This part closes the front of a stepper motor, bolts it to the machine and holds the front shaft bearing under 91 N of radial load; 6,000 are needed a year. Measured back from the mounting face, it meets a 38.1 mm machine bore, more than 1.6 mm deep, four M4 screws with 9 mm washers on a 47.14 mm square, a 22 x 7 mm bearing from 3 to 10 mm (touch its outer ring only outside 19 mm diameter), an M23 x 0.75 clamping ring 3 mm thick in front of that, and a stator 57.2 mm square, with 9.6 mm grooves along its corners and a 35 mm bore, from 10.3 mm. Eight-sided coil ends reach 6.2 mm forward of the stator, 19.5 to 25.5 mm from the axis to their flats, the rotor starts at 12.3 mm with a 0.09 mm air gap, and four M3 tie screws with 2.4 mm heads pass at (-16, 25.4) mm and its quarter turns, seen from behind.

The air gap decides this part: bearing and stator must share one centre. A 34.98 mm spigot, 1 mm high, enters the stator's bore and stops 1 mm short of the rotor.

At 6,000 a year I die-cast it in A380 and turn only the pilot, the mounting and stator faces, the spigot, the thread and the bearing seat. Bearing boss and spigot as one solid ring would be 6.5 mm thick and prone to pores, so a groove parts them into walls of about 2 mm. It is cast 10 mm deep and runs on below the pocket's floor, which leaves 3.4 mm of metal between its own floor and the pilot's front. A groove 7 mm deep would leave 6.4 mm there, just as prone to pores, and the thread is cut in it. The bearing enters from the front against a shoulder with a 19 mm bore, and the clamping ring closes it in.

An eight-sided pocket 6.6 mm deep clears the coil ends. The flange is 5 mm thick, and behind it rounded corner grooves make room for the M4 heads and washers. The tie screws' heads sit in open notches 2.7 mm deep, 0.3 mm below the mounting face. A shallow relief round the pilot leaves only the outer land to bear on the machine.

The part in build123d (millimetres):

```python
"""Front bell."""

import math
from build123d import *

FRAME = 57.2
HALF = FRAME / 2
FLANGE_T = 5
FLANGE_R = 3
MOUNT_PITCH = 47.14
MOUNT_D = 5.1
PILOT_D = 38.1
PILOT_H = 1.6
RELIEF_D = 47
RELIEF_DEPTH = 0.2
GROOVE_AT = 19
GROOVE_R = 4.5
GROOVE_BEAD = 2.5
TIE_AT = (-16, 25.4)
TIE_HOLE = 3.2
TIE_NOTCH = 6.3
TIE_SEAT = 2.7
STACK_START = 10.3
POLES = 8
BEARING_D = 22
BEARING_W = 7
BEARING_SEAT = 22.01
OUTER_SHOULDER = 19
FRONT_BEARING = 3
FRONT_SHOULDER = FRONT_BEARING + BEARING_W
RETAINER_D = 23
THREAD_RELIEF = (23.2, 1.2)
STOCK = 0.5
CAST_DRAFT = 1
CORE_DRAFT = 2
CAST_R = 0.8
FRONT_WALL = 3.7
POCKET_AT = 26.3
POCKET_R = 3
BOSS_R = 13.3
RING_R = 15.7
HUB_GROOVE = 10
SPIGOT_D = 34.98
SPIGOT_H = 1
SPIGOT_RELIEF = 0.3
LEAD_IN = 0.3


def turned(point, angle):
    """The point (x, y), turned about the origin."""
    c, s = math.cos(math.radians(angle)), math.sin(math.radians(angle))
    return (point[0] * c - point[1] * s, point[0] * s + point[1] * c)


def slope(angle):
    return math.tan(math.radians(angle))


TIE_POINTS = [turned(TIE_AT, 90 * k) for k in range(4)]


def drafted(sketch, start, end, angle, radius=0):
    """The sketch laid at z = start and drawn to z = end, narrowing by the draft angle; the radius rounds that end."""
    way = (0, 0, math.copysign(1, end - start))
    with BuildPart() as part:
        extrude(sketch, abs(end - start), dir=way)
        draft(part.faces() - part.faces().filter_by(Plane.XY), Plane(origin=(0, 0, 0), z_dir=way), angle)
        if radius:
            fillet(part.edges().group_by(Axis((0, 0, 0), way))[-1], radius)
    return part.part.moved(Location((0, 0, start)))


def outline(points, plane=Plane.XY):
    """A closed outline through (u, v) or (u, v, corner radius)."""
    with BuildSketch(plane) as sketch:
        with BuildLine():
            Polyline([p[:2] for p in points], close=True)
        make_face()
        for u, v, radius in (p for p in points if len(p) > 2):
            fillet(sketch.vertices().sort_by_distance((u, v, 0))[0], radius)
    return sketch.sketch


def rectangle(u0, u1, v0, v1, radius=0):
    corners = [(u0, v0), (u1, v0), (u1, v1), (u0, v1)]
    return outline([(*c, radius) if radius else c for c in corners])


def disc(d, at=(0, 0)):
    with BuildSketch() as sketch:
        with Locations(at):
            Circle(d / 2)
    return sketch.sketch


def body_corners(inset=0):
    """The motor's section, with a rounded groove at each corner."""
    half, groove = HALF - inset, GROOVE_AT - inset
    quarter = [(half, groove, GROOVE_BEAD - inset), (groove, groove, GROOVE_R + inset), (groove, half, GROOVE_BEAD - inset)]
    return [(*turned(p, 90 * k), p[2]) for k in range(4) for p in quarter]


def octagon(flat, radius=0):
    corners = [turned((flat, flat * slope(180 / POLES)), 360 / POLES * k) for k in range(POLES)]
    return outline([(*c, radius) if radius else c for c in corners])


def bell_hub(depth):
    """Half section of a bell's bearing boss and spigot ring as cast, without their groove, from the seat face (z = 0) down into a pocket of that depth."""
    lean, top = slope(CORE_DRAFT), SPIGOT_H + STOCK
    ring = SPIGOT_D / 2 + STOCK
    return [(0, top), (ring, top), (ring + (top + depth) * lean, -depth, CAST_R), (ring + 2 * CAST_R + 1, -depth), (ring + 2 * CAST_R + 1, -depth - 1), (0, -depth - 1)]


def hub_groove():
    """Half section of the groove that parts boss and ring, with the seat face at z = 0; it runs on below the pocket's floor."""
    lean, top = slope(CORE_DRAFT), SPIGOT_H + STOCK
    floor = top - HUB_GROOVE
    return [(BOSS_R, top), (BOSS_R + HUB_GROOVE * lean, floor, CAST_R), (RING_R - HUB_GROOVE * lean, floor, CAST_R), (RING_R, top)]


def bell_pocket(depth):
    """The room for the end turns, round the hub, from the seat face (z = 0) down."""
    return drafted(octagon(POCKET_AT, POCKET_R), STOCK, -depth, CORE_DRAFT, CAST_R)


def spigot_cut():
    """Half section of what the lathe takes off a bell's inner side, with the seat face at z = 0."""
    r, out = SPIGOT_D / 2, FRAME
    return [(0, 3), (0, SPIGOT_H), (r - LEAD_IN, SPIGOT_H), (r, SPIGOT_H - LEAD_IN), (r, -SPIGOT_RELIEF), (r + 2, -SPIGOT_RELIEF), (r + 2, 0), (out, 0), (out, 3)]


def tie_notches():
    """Open pockets that sink the tie screws' heads below the flange face."""
    x, y = TIE_AT
    with BuildSketch() as plan:
        with Locations((x, y + TIE_NOTCH / 2)):
            SlotCenterToCenter(TIE_NOTCH, TIE_NOTCH, rotation=90)
    notch = drafted(plan.sketch, -STOCK, TIE_SEAT, CORE_DRAFT)
    return [notch.rotate(Axis.Z, 90 * k) for k in range(4)]


def front_bell_casting():
    depth, lean = STACK_START - FRONT_WALL, slope(CORE_DRAFT)
    seat = Plane.XZ.shift_origin((0, 0, STACK_START))
    nose, core, neck, step = -PILOT_H - STOCK, BEARING_D / 2 - STOCK, OUTER_SHOULDER / 2 - STOCK, FRONT_SHOULDER - STOCK
    with BuildPart() as bell:
        add(drafted(rectangle(-HALF, HALF, -HALF, HALF, FLANGE_R), -STOCK, FLANGE_T, CAST_DRAFT))
        add(drafted(outline(body_corners()), -STOCK, STACK_START + STOCK, CAST_DRAFT))
        # The relief round the pilot stays as cast, so that only the outer land bears
        add(drafted(disc(RELIEF_D + 0.5), -STOCK, RELIEF_DEPTH, 20), mode=Mode.SUBTRACT)
        add(drafted(disc(PILOT_D + 2 * STOCK), RELIEF_DEPTH, nose, CORE_DRAFT))
        with Locations((0, 0, STACK_START)):
            add(bell_pocket(depth), mode=Mode.SUBTRACT)
        revolve(outline(bell_hub(depth), seat), Axis.Z)
        revolve(outline(hub_groove(), seat), Axis.Z, mode=Mode.SUBTRACT)
        revolve(outline([(0, nose), (core + (step - nose) * lean, nose), (core, step), (neck, step), (neck + 5 * lean, step + 5), (0, step + 5)], Plane.XZ), Axis.Z, mode=Mode.SUBTRACT)
        add(tie_notches(), mode=Mode.SUBTRACT)
    return bell.part


pilot, seat, face, inner = PILOT_D / 2, BEARING_SEAT / 2, -PILOT_H, STACK_START + SPIGOT_H
thread, relief, mouth, shoulder = RETAINER_D / 2, THREAD_RELIEF[0] / 2, FRONT_BEARING + THREAD_RELIEF[1], OUTER_SHOULDER / 2
with BuildPart() as bell:
    add(front_bell_casting())
    # Flange face and pilot
    revolve(outline([(0, -3), (0, face), (pilot - LEAD_IN, face), (pilot, face + LEAD_IN), (pilot, RELIEF_DEPTH), (pilot + 2, RELIEF_DEPTH), (pilot + 2, 0), (FRAME, 0), (FRAME, -3)], Plane.XZ),
            Axis.Z, mode=Mode.SUBTRACT)
    revolve(outline(spigot_cut(), Plane.XZ.shift_origin((0, 0, STACK_START))), Axis.Z, mode=Mode.SUBTRACT)
    # From the front: the retainer's thread, its relief, the bearing seat and the shoulder
    revolve(outline([(0, face), (thread + LEAD_IN, face), (thread, face + LEAD_IN), (thread, FRONT_BEARING), (relief, FRONT_BEARING), (relief, mouth), (seat + LEAD_IN, mouth), (seat, mouth + LEAD_IN),
                     (seat, FRONT_SHOULDER), (shoulder, FRONT_SHOULDER), (shoulder, inner), (0, inner)], Plane.XZ), Axis.Z, mode=Mode.SUBTRACT)
    with GridLocations(MOUNT_PITCH, MOUNT_PITCH, 2, 2):
        Hole(MOUNT_D / 2)
    with Locations(TIE_POINTS):
        Hole(TIE_HOLE / 2)

result = bell.part
```
